- Outer cover of the column on a hospital robot's left side, over a tank, two pumps and a lid drive.
- Datum: x out from the tower's side, y back from its front, z above the floor.
- Four M4 spacers end at x 110, at (y, z) 262/640, 404/750, 285/1150 and 285/1300.
- Tank: y 112 to 196, z 615 to 815, out to x 99. Its level must show from the front.
- Gearmotor: gearbox y 351 to 403, z 1343 to 1407, out to x 158, under a small cover of its own; the motor hangs below it to z 1220, out to x 105.
- Three 4.2 mm tapping screws hold that small cover from inside this one, at (y, z) 292/1345, 302/1435 and 395/1440.
- A crank turns behind the column from y 437, at z 1375.
- The arm deck's cover bulges to x 10 between z 1087 and 1133.
- Two hatches, 70 × 76 × 1.5 mm, lie flush in front at z 606 and 1028. An M3 screw in a rivet nut holds the lower one, two 6 × 3 mm magnets the upper.
- A vacuum fitting on top and a spray nozzle at the back need 12.3 mm holes.
- Wiped daily. 60 a year; no hard moulds.

A shell 932 mm high at 60 a year calls for vacuum forming: one-sided tool, 4 mm ABS wall, openings routed afterwards from four sides. The formed surface, about 0.45 m², is 2.2 times the mouth of 0.205 m², so a 4 mm sheet would thin to 1.8 mm on average. It takes 9 mm sheet to leave 4 mm, and the wall at the hatches must be measured on the first shell before their recesses are routed. The tool sets the shape. The walls lean 3° over a depth of 113.5 mm, and the edge round the outer face has a 12 mm radius.

Seen from the side, the lower part reaches forward to y 97 to take in the tank. Above z 936 it steps back to y 247, because only tubes and the drive are left there. The rear wall ends at y 434, ahead of the crank. Above z 1076 the rim is trimmed back to x 26, so it passes outside the deck cover's bulge.

The gearmotor is deeper than the shell, so it comes through a 96 × 84 mm window. Each hatch sits in a recess 1.5 mm deep, which leaves 2.5 mm of wall as its ledge. A 32 × 176 mm slot shows the tank's level down to z 661. The lowest 46 mm of the tank, 23%, stays hidden, so a level at the slot's foot must count as empty. Three shallow slanting grooves and two seam lines mark the faces, and there is a spare 15 mm hole above the upper hatch.

CAD program (CadQuery, mm):

```python
"""Column cover. Drawn in (y, z), with its rim, at x 0.5, on the drawing plane. The x values below count from the tower's middle, 205 further in than the datum."""

from math import cos, radians, sin, tan
import cadquery as cq

CLEAR = {2.5: 2.9, 3: 3.4, 4: 4.5, 5: 5.5, 6: 6.6, 8: 9, 10: 11}
BOND = 0.1
TOWER_W = 410
SHELL_T = 4
RIVET_NUT = {3: (5, 9, 3.5), 4: (6, 10.5, 4.5), 5: (7, 12, 5), 6: (9, 15, 7)}  # hole, length, and the mouth that has no thread
COLUMN_X = 319
COLUMN_STEP = (231, 1076)
COLUMN_R = 12
COLUMN = [(97, 533, 20), (97, 853, 24), (247, 936, 40), (247, 1465, 20), (434, 1465, 20), (434, 698, 30), (155, 533, 24)]
COLUMN_DRAFT, GAUGE, RIBS_Z = 3, (262, 749, 32, 176), (660, 720, 780)
HATCH_SIZE = (70, 76)
HATCH_T = 1.5
HATCH_LEDGE = 9
HATCH_SCREW = (0, -16)
LOWER_HATCH, UPPER_HATCH, COLUMN_SEAMS, SEAM_CUT = (262, 606), (260, 1028), (1119, 1363), (1.5, 1)
BLANK_AT, BLANK_HOLE = (250, 1095), 15  # a plugged hole over the upper hatch
COLUMN_SPACERS = [(262, 640), (404, 750), (285, 1150), (285, 1300)]
HEAD_BOX_AT = (353, 1390)
VACUUM_PORT = (275, 310)
FITTING_HOLE = 12.3
HINGE_Z = 1375
NOZZLE = (275, 1428)


def outline(corners):
    """A closed line through corners (a, b, radius)."""
    points = [cq.Vector(a, b) for a, b, _ in corners]
    line = cq.Workplane("XY")
    for k, here in enumerate(points):
        radius = corners[k][2]
        back = (points[k - 1] - here).normalized()
        ahead = (points[(k + 1) % len(points)] - here).normalized()
        half = back.getAngle(ahead) / 2
        start = here + back * (radius / tan(half))
        middle = here + (back + ahead).normalized() * (radius / sin(half) - radius)
        end = here + ahead * (radius / tan(half))
        line = line.lineTo(start.x, start.y) if k else line.moveTo(start.x, start.y)
        line = line.threePointArc((middle.x, middle.y), (end.x, end.y))
    return line.close()


def inset(corners, by):
    """The corners moved to the left of their line; radii follow."""
    moved = []
    for k, (a, b, radius) in enumerate(corners):
        here = cq.Vector(a, b)
        before = (here - cq.Vector(*corners[k - 1][:2])).normalized()
        after = (cq.Vector(*corners[(k + 1) % len(corners)][:2]) - here).normalized()
        shift = cq.Vector(-before.y - after.y, before.x + after.x) * (by / (1 + before.dot(after)))
        moved.append((a + shift.x, b + shift.y, radius - by if before.cross(after).z > 0 else radius + by))
    return moved


def drill(plane, points, d, depth):
    """Round cutters that go down from a plane."""
    return cq.Workplane(plane).pushPoints(points).circle(d / 2).extrude(-depth)


def pan(corners, depth, draft, radius):
    """A drafted body on z = 0 with a rounded top edge: the shape of a formed cover, or of its tool."""
    return outline(corners).extrude(depth, taper=draft).faces(">Z").edges().fillet(radius)


def pan_room(corners, depth, draft, radius, wall, below=10):
    """The room in such a cover, carried on below its rim."""
    room = pan(inset(corners, wall - below * tan(radians(draft))), depth - wall + below, draft, radius - wall)
    return room.translate((0, 0, -below))


HALF = TOWER_W / 2
COLUMN_RIM = HALF + 0.5
COLUMN_PAN = (COLUMN[::-1], COLUMN_X - COLUMN_RIM, COLUMN_DRAFT, COLUMN_R)
LEAN = radians(COLUMN_DRAFT)


def front_wall(y, x, z):
    """A plane on one of the column's two front walls, which lean by the draft."""
    up = x - COLUMN_RIM
    return cq.Plane((y + up * tan(LEAN), z, up), (sin(LEAN), 0, cos(LEAN)), (-cos(LEAN), 0, sin(LEAN)))


def front_window(at, width, height, radius):
    """A cutter square to the front, through a front wall."""
    return (
        cq.Workplane(cq.Plane(at, (0, 0, 1), (-1, 0, 0)))
        .placeSketch(cq.Sketch().rect(width, height).vertices().fillet(radius))
        .extrude(SHELL_T + 2, both=True)
    )


def hatch_seat(wall, width, height, radius):
    """The recess for a hatch, with its sides square to the front."""
    face = cq.Face.makeFromWires(cq.Workplane("XY").rect(width, height).val())
    face = face.fillet2D(radius, face.Vertices())
    face = face.moved(cq.Location(wall) * cq.Location((0, 0, -HATCH_T)))
    return cq.Workplane(obj=cq.Solid.extrudeLinear(face, cq.Vector(-(HATCH_T + 1), 0, 0)))


GAUGE_FACE = front_wall(COLUMN[0][0], *GAUGE[:2])
HATCH_FACES = [front_wall(COLUMN[0][0], *LOWER_HATCH), front_wall(COLUMN[2][0], *UPPER_HATCH)]
SEAM_FACES = [front_wall(COLUMN[2][0], (HALF + COLUMN_X) / 2, z) for z in COLUMN_SEAMS]
BLANK_FACE = front_wall(COLUMN[2][0], *BLANK_AT)
HATCH_SEAT = (HATCH_SIZE[0] + 1, HATCH_SIZE[1] + 1, 3.5)
HATCH_WAYS = [((0, 12, 0), (HATCH_SIZE[0] - 2 * HATCH_LEDGE, 36, 4)), ((0, 0, 0), (HATCH_SIZE[0] - 2 * HATCH_LEDGE - 6, HATCH_SIZE[1] - 2 * HATCH_LEDGE, 4))]
HATCH_MAGNETS = [(side * (HATCH_SIZE[0] / 2 - 6), 0, -HATCH_T) for side in (-1, 1)]
PORT_UP, NOZZLE_UP = VACUUM_PORT[0] - COLUMN_RIM, NOZZLE[0] - COLUMN_RIM
PORT_FACE = cq.Plane((VACUUM_PORT[1], COLUMN[3][1] - PORT_UP * tan(LEAN), PORT_UP), (1, 0, 0), (0, cos(LEAN), sin(LEAN)))
NOZZLE_FACE = cq.Plane((COLUMN[4][0] - NOZZLE_UP * tan(LEAN), NOZZLE[1], NOZZLE_UP), (-sin(LEAN), 0, cos(LEAN)), (cos(LEAN), 0, sin(LEAN)))
HEAD_WINDOW = ((320, 416), (HINGE_Z - 42, HINGE_Z + 42))
HEAD_SCREWS = [(292, HEAD_BOX_AT[1] - 45), (302, HEAD_BOX_AT[1] + 45), (395, HEAD_BOX_AT[1] + 50)]
RIB_Y, RIB_ANGLE, RIB, STEP_DEEP = 262, 30, (230, 8, 1.5), COLUMN_STEP[0] - COLUMN_RIM

deep = COLUMN_PAN[1]
face = cq.Plane((0, 0, deep), (1, 0, 0), (0, 0, 1))
part = pan(*COLUMN_PAN).cut(pan_room(*COLUMN_PAN, SHELL_T))
part = part.cut(
    cq.Workplane("XY", origin=(0, COLUMN_STEP[1], -1))
    .box(600, 1600 - COLUMN_STEP[1], STEP_DEEP + 1, centered=False)
)
(left, right), (low, high) = HEAD_WINDOW
part = part.cut(
    cq.Workplane("XY", origin=(left, low, deep - SHELL_T - 3))
    .box(right - left, high - low, SHELL_T + 3, centered=False)
    .edges("|Z")
    .fillet(6)
)
part = part.cut(
    cq.Workplane(face)
    .pushPoints([(RIB_Y, z) for z in RIBS_Z])
    .slot2D(*RIB[:2], RIB_ANGLE)
    .extrude(-RIB[2])
)
part = part.cut(drill(face, COLUMN_SPACERS + HEAD_SCREWS, CLEAR[4], SHELL_T))
part = part.cut(front_window(GAUGE_FACE.origin, *GAUGE[2:], 4))
for plane in (PORT_FACE, NOZZLE_FACE):
    part = part.cut(drill(plane, [(0, 0)], FITTING_HOLE, SHELL_T + 1))
part = part.cut(drill(BLANK_FACE, [(0, 0)], BLANK_HOLE, SHELL_T + 1))
for wall, (at, way) in zip(HATCH_FACES, HATCH_WAYS):  # each hatch lies flush on a ledge
    part = part.cut(hatch_seat(wall, *HATCH_SEAT))
    part = part.cut(front_window(wall.toWorldCoords(at), *way))
part = part.cut(drill(HATCH_FACES[0], [HATCH_SCREW], RIVET_NUT[3][0], SHELL_T + 1))
part = part.cut(drill(HATCH_FACES[1], HATCH_MAGNETS, 6 + BOND, SHELL_T))
for wall in SEAM_FACES:
    part = part.cut(cq.Workplane(wall).box(deep + 10, SEAM_CUT[0], 2 * SEAM_CUT[1]))

result = part
```
